Design the front lashing point for a 700 kg field machine that travels on open trucks. There is one on each side, so 2,000 a year. It joins the outer face of a frame rail, a painted steel box section 80 high with 4 mm walls and long edges rounded to 6 mm. Take the rail's lower front corner as datum; the rail runs rearward and upward from there. A strap hook up to 40 mm across must go in from the side, below the rail. Reckon with 4 kN from the strap, forward and down. The point gets mud, stones and careless drivers, and has no moving neighbours.

A hook wants a round edge, so I bend the loop from 14 mm round bar instead of cutting an eye in plate, which would have sharp edges. Mild steel bends cold to a 24 mm centreline radius and welds to the rail without care.

The bar makes a slanting U in one plane, flat against the rail's outer face. Its bight hangs below and ahead of the rail's corner, and a 40 mm round passes through it. Both legs run up onto the rail: the front one lies on it for about 21 mm and the rear one for about 51, down to where the rail's edge rounds away, and these are the weld lengths. The longer leg is the one that runs back along the rail.

Either leg alone would carry 4 kN at 26 MPa in plain tension (154 mm2). Bending in the bight is what decides. The legs stand 72 mm apart, so 4 kN on its middle gives 36 N m if the bends hold its ends stiff, and 72 if they let them turn: 134 to 267 MPa on a section modulus of 269 mm3. Mild steel yields at 235, so a pull test at 4 kN must show that the loop keeps its shape.

CAD program (CadQuery, mm):

```python
"""Tie-down loop. y runs rearward and z up; the rail's lower front corner is at y = -780, z = 601, and its outer face lies 7 beside the bar's centreline at x = 0."""

import cadquery as cq

points = [(0, -768, 650), (0, -835, 555), (0, -775, 515), (0, -690, 650)]
radius = 24
d = 14

path = cq.Wire.makePolygon([cq.Vector(*p) for p in points]).fillet(radius)
heading = cq.Vector(*points[1]) - cq.Vector(*points[0])
start = cq.Plane(origin=points[0], xDir=(1, 0, 0), normal=heading.toTuple())

result = cq.Workplane(start).circle(d / 2).sweep(path)
```
